This is the top of a 1.2 m tall stand that carries a robot arm. From its centre, the arm's four feet lie on the diagonals at 400 mm radius, each held by two M24 bolts 7.5° either side of the diagonal and resting on a 2.5 mm shim that reaches from 356 to 430 mm and 82 mm to each side. Two locating sleeves of 25 mm stand on one diagonal at the same radius. Below run four 120 mm square tubes, centred 325 mm from the middle, with a leg of the same size between their ends at each corner. A hatch 340 mm across must come out downward through the centre. The arm tips with up to 14 kN m, about 17 kN on one foot. The finished stand doesn't fit the mill; 300 are made a year.

The feet need flat seats and sound threads, on a stand that can't be machined whole. I make the plate from 30 mm S235, plasma-cut, and weld it to its four tubes first. That low head fits the mill, where it is faced, bored and tapped before the legs go on. Welding the legs on still pulls the corners a little out of level and toward each other. So the shims are ground to bring the finished stand's four seats within 0.1 mm, and one of the two sleeve seats in the arm's base is 3 mm longer along the diagonal.

At 800 mm square it overhangs the tubes by 15 mm, which leaves room for the weld. The 400 mm hole passes the hatch with 30 mm to spare all round.

Only the corners are faced, from 185 mm off each centreline out to the edge, so each shim lies wholly on machined steel. The facing is 2.5 mm deep, which puts the top of the shim level with the plate. That leaves 27.5 mm for the M24 threads. The two sleeve seats are 12 mm deep.

The part in CadQuery (millimetres):

```python
"""Top plate."""

import math
import cadquery as cq


def polar(radius, angle, about=(0, 0)):
    return about[0] + radius * math.cos(math.radians(angle)), about[1] + radius * math.sin(math.radians(angle))


LEAD_IN = 0.8
TOP_SIDE, TOP_T, TOP_HOLE = 800, 30, 400
LAND_AT, LAND_R = 185, 40  # a square at each corner is faced, as deep as a shim is thick
SHIM_T = 2.5
FOOT_ANGLES = (45, 135, 225, 315)
BOLT_R = 400
BOLT_SPREAD = (-7.5, 7.5)
BASE_BOLTS = [polar(BOLT_R, a + half) for a in FOOT_ANGLES for half in BOLT_SPREAD]
GUIDES, GUIDE_D, GUIDE_DEPTH = [polar(BOLT_R, a) for a in FOOT_ANGLES[::2]], 25, 13


def seat(diameter, depth):
    """A bore with its lead-in."""
    return (
        cq.Workplane("XZ")
        .polyline([(0, 0), (diameter / 2 + LEAD_IN, 0), (diameter / 2, -LEAD_IN), (diameter / 2, -depth), (0, -depth)])
        .close()
        .revolve(360, (0, 0), (0, 1))
    )


plate = (
    cq.Workplane("XY")
    .box(TOP_SIDE, TOP_SIDE, TOP_T, centered=(True, True, False))
    .edges("|Z")
    .fillet(20)
    .faces(">Z")
    .workplane(origin=(0, 0, TOP_T))
    .hole(TOP_HOLE)
    .pushPoints(BASE_BOLTS)
    .hole(24)
)

lands = (
    cq.Workplane("XY", origin=(0, 0, TOP_T - SHIM_T))
    .rarray(2 * LAND_AT + TOP_SIDE / 2, 2 * LAND_AT + TOP_SIDE / 2, 2, 2)
    .rect(TOP_SIDE / 2, TOP_SIDE / 2)
    .extrude(SHIM_T)
    .edges("|Z")
    .fillet(LAND_R)
)
plate = plate.cut(lands)

for x, y in GUIDES:
    plate = plate.cut(seat(GUIDE_D, GUIDE_DEPTH - 1).translate((x, y, TOP_T - SHIM_T)))

result = plate
```
